- Wall between the greased gear and the dry motor in a robot joint; it also locates the motor shaft. 800 a year.
- Datum: rear face of the fixed gear ring; distances run towards the motor.
- Gear ring: 85 mm across, to be centred. Twelve M4 screws on a 75 mm circle pass through this part and the ring, heads on the motor side.
- Inside the ring turns the gear's thin flexible cup, 63 mm across. Its open end lies at the datum and must not rub.
- Shaft seal 25 x 32 x 4 at 0.5 to 4.5. Ball bearing 25 x 37 x 7 at 5.5 to 12.5; it must hold 88 N of thrust both ways.
- Motor housing: meets this part at 8, centred in its 70 mm bore, with four M3 on an 81 mm circle, midway between M4 screws.
- The winding starts at 10.5, outside 52 mm diameter; the rotor starts at 15.5.
- Nothing may exceed 88 mm diameter. The joint is carried by an arm, so mass counts.

Gear, seal, bearing and motor must share one axis, so their seats are turned in one piece of 6061-T6 aluminium.

The body is 8 mm thick. A rim reaches 3 mm over the gear ring to centre it, and a 1.5 mm pilot enters the motor housing. The M4 heads sink 4.5 mm, which leaves 3.5 mm under them. Inside 65 mm diameter the face on the gear side lies 0.5 mm back, to clear the gear's cup.

The bearing needs more length than the body has, so its seat runs on into a boss with a 3 mm wall. The boss ends 14.95 mm from the datum, 0.55 short of the rotor. A 1 mm shoulder takes thrust towards the gear. For thrust the other way there is a groove, 0.5 mm deep with 1.2 mm of land behind it, for a snap ring chosen to leave 0.05 mm of play at most.

Between boss and screws the metal does little. A channel there leaves a 2 mm web, which still keeps the grease in.

The model, in FreeCAD:

```python
"""Large front cap. Holds the shaft seal and, before a snap ring, the motor's front bearing. The brief's datum lies at z = -18.8, and the motor towards -z."""

import math
import FreeCAD as App
import Part
from FreeCAD import Vector

PITCH = {3: 0.5}
CLEAR = {4: 4.5}
SINK = {4: 7.5}  # counterbores
PLAY = 0.02
GRIP = 0.008
EDGE = 0.4
CENTRED = 0.005
BALL_BEARINGS = {"6805": (25, 37, 7)}
SPLINE_COUNT = 12
MOTOR_COUNT = 4
MOTOR_START = 45
SNAP_PLAY = 0.05
SNAP_LAND = 1.2
CAP_THICK = 8
CAP_PILOT = 1.5
SPLINE_PILOT = 3
WEB = 2

skin, ring, reach, screw = 53, 11, 6, 4
spline, spline_width, spline_screws = 42.5, 10, 37.5
cup, cup_depth = 31.5, 21.8
stator, motor_screws = 35, 40.5
front_bearing, seal = "6805", (25, 32, 4)
snap_ring, snap_depth, snap_width = (2, 1.2), 0.5, 1.5

# The radii and levels that follow from the sizes
body = skin - 9
roller_back = ring + reach
cup_z = roller_back - 4
spline_front = cup_z - cup_depth
spline_back = spline_front - spline_width
cap_back = spline_back - CAP_THICK
front_bearing_z = spline_back - 5.5 - BALL_BEARINGS[front_bearing][2]
journal = BALL_BEARINGS[front_bearing][0] / 2
cap_boss = front_bearing_z - SNAP_PLAY - snap_ring[1] - SNAP_LAND


def circle_of(radius, count, start=0):
    """Places on a screw circle."""
    return [polar(radius, start + 360 * i / count) for i in range(count)]


def polar(radius, angle):
    return radius * math.cos(math.radians(angle)), radius * math.sin(math.radians(angle))


def corners(profile):
    """A turned profile's points (radius, z); a third number chamfers that corner."""
    points = []
    for before, point, after in zip([profile[-1], *profile], profile, [*profile[1:], profile[0]]):
        here = Vector(point[0], 0, point[1])
        if len(point) > 2:
            for other in (before, after):
                side = Vector(other[0], 0, other[1]) - here
                points.append(here + side * (point[2] / side.Length))
        else:
            points.append(here)
    return points


def section(profile):
    """A half section, to revolve about z."""
    points = corners(profile)
    return Part.Face(Part.makePolygon(points + points[:1]))


def rod(diameter, top, bottom):
    return Part.makeCylinder(diameter / 2, top - bottom, Vector(0, 0, bottom))


def drill_depth(size, depth):
    return depth + 1.6 * PITCH[size]


def tapped(size, depth):
    """A blind thread above z = 0, with its tap drill."""
    core = size - PITCH[size]
    return rod(size, depth, -0.3).fuse(rod(core, drill_depth(size, depth), -0.3))


def counterbored(size, sink, depth):
    return rod(SINK[size], sink, 0).fuse(rod(CLEAR[size], depth, 0))


def at(places, z, cutter):
    return [cutter.translated(Vector(x, y, z)) for x, y in places]


MOTOR_THREAD = 5.4

seat, lip, pilot, web = BALL_BEARINGS[front_bearing][1] / 2 - GRIP, spline_back + SPLINE_PILOT, cap_back - CAP_PILOT, spline_back - 4.5
front_cap_profile = [
    (spline + CENTRED, lip, 0.3), (body - 0.2, lip), (body - 0.2, cap_back, EDGE), (stator - PLAY, cap_back), (stator - PLAY, pilot, EDGE),
    (seat + 3, pilot), (seat + 3, cap_boss), (seat, cap_boss, EDGE), (seat, web - 1), (journal + 2.5, web - 1), (journal + 2.5, web),
    (seal[1] / 2, web), (seal[1] / 2, spline_back - 0.5, EDGE), (cup + 1, spline_back - 0.5), (cup + 1, spline_back), (spline + CENTRED, spline_back)]

# Radius, rear flank and width of the groove behind the front bearing. It runs on under the bearing.
radius, flank, width = BALL_BEARINGS[front_bearing][1] / 2 + snap_depth, front_bearing_z - SNAP_PLAY - snap_ring[1], snap_width

# Inner and outer radius and the floor of the channel between the front cap's bearing boss and its screws.
inside, outside, floor = seat + 3, spline_screws - SINK[screw] / 2 - 1, spline_back - 0.5 - WEB

cap = section(front_cap_profile).revolve(Vector(0, 0, 0), Vector(0, 0, 1), 360)
cap = cap.cut(rod(2 * outside, floor, cap_boss).cut(rod(2 * inside, floor, cap_boss)))
cap = cap.cut(rod(2 * radius, flank + width, flank))
for hole in at(circle_of(spline_screws, SPLINE_COUNT), cap_back - CAP_PILOT, counterbored(screw, CAP_PILOT + screw + 0.5, CAP_PILOT + CAP_THICK)):
    cap = cap.cut(hole)
for hole in at(circle_of(motor_screws, MOTOR_COUNT, MOTOR_START), cap_back, tapped(3, MOTOR_THREAD)):
    cap = cap.cut(hole)

result = cap.removeSplitter()
Part.show(result)
```
